- Carries a machine cabinet's electrical units, wired on the bench and then put in through the door.
- Datum: the cabinet's middle (x) and the floor (z).
- Doorway: 472 wide, 861 high.
- Cabinet: M6 studs at x ±216, z 122 and 944, with spacers behind.
- Inverter: M5 at x −155, z 317 and 583.
- Three drives: M5 at x −20, 85 and 185, z 337 and 563.
- Filter: M5 at x 25, z 807 and 943. Resistor: M5 at x 150, z 802 and 948.
- Two rails: M5 at x ±218, z 205 and 725.
- Circuit board: six M3 standoffs at x −214, −140 and −66, z 831 and 919.
- Load: 20 kg of units, the heaviest 4.8 kg.
- All metal cases need a good earth through the plate.
- Dry, filtered air. 150 a year.

The loaded plate has to pass a 472 × 861 mm doorway, and its topmost screw is at z 948. A plate of 460 × 850 mm leaves about 6 mm each side and still has 7.5 mm of metal above that screw's hole.

I use 3 mm sheet, flat and laser-cut. At that thickness an M5 thread has nearly four turns, enough for the heaviest unit on two screws, so no nuts are needed behind. The plate weighs about 9 kg, 29 kg with its units, and hangs on four studs through 6.6 mm holes near the corners.

Galvanised steel is left unpainted. Bare zinc gives every case and rail a conducting seat, where paint would have to be scraped off under each screw. The board's standoffs press into 4.2 mm holes.

The four nuts and studs that carry the plate are not the good earth that the cases need, so it has an earth terminal of its own: an M6 thread at x 90, z 940, between filter and resistor, with three turns in the sheet. It takes a 6 mm² lead to the cabinet's earth stud, with a toothed washer under the lug. I've asked the cabinet's designer for that lead, 200 mm long with an M6 ring lug at each end.

CAD program (build123d, mm):

```python
"""Mounting plate."""

import math
from build123d import *

UP = (0, 0, 1)
RIGHT = (1, 0, 0)
FRONT = (0, -1, 0)
SIDES = (1, -1)
SHEET = 2
CLEAR = {3: 3.4, 4: 4.5, 5: 5.5, 6: 6.6, 8: 9, 10: 11, 12: 13.5, 16: 17.5}
PLATE_Y, PLATE_X, PLATE_Z, PLATE_T = 470, 230, (108, 958), 3
DRIVE_Z, DIN_Z, BRANCH_Z = 450, 725, 205
BOARD_AT = (-140, 875)
BOARD_HOLES = [(x, s * 44) for x in (-74, 0, 74) for s in SIDES]


def seat(point, out):
    """The place of a part whose +z looks out of a face; on a wall its +y is up."""
    level = Vector(UP).cross(Vector(out))
    return Plane(tuple(point), level if level.length else RIGHT, tuple(out)).location


def seats(points, out):
    return [seat(p, out) for p in points]


def opposite(way):
    return tuple(-v for v in way)


def row(count, pitch, middle=0):
    return [middle + (k - (count - 1) / 2) * pitch for k in range(count)]


def corners(a, b):
    return [(s * a, t * b) for s in SIDES for t in SIDES]


def at_y(y, points):
    return [(x, y, z) for x, z in points]


def bosses(points, out, d, height, mode=Mode.ADD):
    with Locations(*seats(points, out)):
        Cylinder(d / 2, height, align=(Align.CENTER, Align.CENTER, Align.MIN), mode=mode)


def holes(points, out, d, depth=SHEET):
    """Holes into the face that looks toward out."""
    bosses(points, opposite(out), d, depth, Mode.SUBTRACT)


def rectangle(us, vs):
    return [(us[0], vs[0]), (us[1], vs[0]), (us[1], vs[1]), (us[0], vs[1])]


def normal_of(loop):
    return sum((a.cross(b) for a, b in zip(loop, loop[1:] + loop[:1])), Vector()).normalized()


def common_edges(loop, other):
    """Pairs of edges that lie on one another, by their first corners."""
    pairs = []
    for i, (a, b) in enumerate(zip(loop, loop[1:] + loop[:1])):
        way = (b - a).normalized()
        for k, ends in enumerate(zip(other, other[1:] + other[:1])):
            along = sorted((p - a).dot(way) for p in ends)
            if all((p - a).cross(way).length < 1e-3 for p in ends) and min(along[1], (b - a).length) - max(along[0], 0) > 1:
                pairs.append((i, k, (ends[1] - ends[0]).dot(way) > 0))
    return pairs


def set_back(loop, setbacks):
    """The loop with each edge moved inward by its setback."""
    normal, out = normal_of(loop), []
    ways = [(b - a).normalized() for a, b in zip(loop, loop[1:] + loop[:1])]
    for k, corner in enumerate(loop):
        before, after = normal.cross(ways[k - 1]), normal.cross(ways[k])
        out.append(corner + before * setbacks[k - 1] + ways[k - 1] * ((setbacks[k] - setbacks[k - 1] * before.dot(after)) / ways[k - 1].dot(after)))
    return out


def fold(out, *panels, t=SHEET):
    """Adds a blank bent at an inside radius of one thickness. Each panel is the outline of a face on the show side, the first
    looking toward out. A panel is bent from the first earlier one that it borders; its other borders are corner seams."""
    loops = [[Vector(p) for p in panel] for panel in panels]
    if normal_of(loops[0]).dot(Vector(out)) < 0:
        loops[0].reverse()
    setbacks, bends = [[0] * len(loop) for loop in loops], []
    for n, loop in enumerate(loops[1:], 1):
        if next(same for earlier in loops[:n] for _, _, same in common_edges(earlier, loop)):
            loop.reverse()
        for count, (m, i, k) in enumerate((m, i, k) for m in range(n) for i, k, _ in common_edges(loops[m], loop)):
            way = (loops[m][(i + 1) % len(loops[m])] - loops[m][i]).normalized()
            angle = math.atan2(normal_of(loops[m]).cross(normal_of(loop)).dot(way), normal_of(loops[m]).dot(normal_of(loop)))
            reach = (t if angle > 0 else 0) + (0 if count else t)
            setbacks[m][i] = setbacks[n][k] = reach * math.tan(abs(angle) / 2) + (0.1 if count else 0)
            if not count:
                bends.append((m, i, n, k, way, angle))
    flats = [set_back(loop, backs) for loop, backs in zip(loops, setbacks)]
    solids = [Solid.extrude(Face(Wire.make_polygon(flat)), normal_of(flat) * -t) for flat in flats]
    for m, i, n, k, way, angle in bends:
        start, normal = flats[m][i], normal_of(flats[m])
        first = max(0, (flats[n][(k + 1) % len(flats[n])] - start).dot(way))
        last = min((flats[m][(i + 1) % len(flats[m])] - start).dot(way), (flats[n][k] - start).dot(way))
        a, b = start + way * first, start + way * last
        axis = Axis(a - normal * 2 * t, way) if angle > 0 else Axis(a + normal * t, -way)
        solids.append(Solid.revolve(Face(Wire.make_polygon([a, b, b - normal * t, a - normal * t])), math.degrees(abs(angle)), axis))
    add(solids)


PLATE_STUDS = [(x, sum(PLATE_Z) / 2 + z) for x, z in corners(PLATE_X - 14, 411)]
BOARD_SCREWS = [(BOARD_AT[0] + x, BOARD_AT[1] + z) for x, z in BOARD_HOLES]
WALL_UNITS = {"Spindle inverter": (-155, DRIVE_Z, 140, 250, 185), "Y drive": (-20, DRIVE_Z, 90, 210, 190), "X drive": (85, DRIVE_Z, 80, 210, 190),
              "Z drive": (185, DRIVE_Z, 80, 210, 190), "Line filter": (25, 875, 75, 120, 70), "Braking resistor": (150, 875, 60, 130, 30)}
WALL_UNIT_HOLES = [(x, z + s * (h / 2 + 8)) for x, z, _, h, _ in WALL_UNITS.values() for s in SIDES]
DIN_SPOTS = row(2, 2 * PLATE_X - 24)
DIN_HOLES = [(x, z) for z in (DIN_Z, BRANCH_Z) for x in DIN_SPOTS]
EARTH_SCREW = (90, 940)  # M6, for the plate's own lead to the cabinet's earth stud

with BuildPart() as part:
    fold(FRONT, at_y(PLATE_Y, rectangle(row(2, 2 * PLATE_X), PLATE_Z)), t=PLATE_T)
    holes(at_y(PLATE_Y, PLATE_STUDS), FRONT, CLEAR[6], PLATE_T)
    holes(at_y(PLATE_Y, WALL_UNIT_HOLES + DIN_HOLES), FRONT, 5, PLATE_T)
    holes(at_y(PLATE_Y, BOARD_SCREWS), FRONT, 4.2, PLATE_T)
    holes(at_y(PLATE_Y, [EARTH_SCREW]), FRONT, 6, PLATE_T)

result = part.part
```
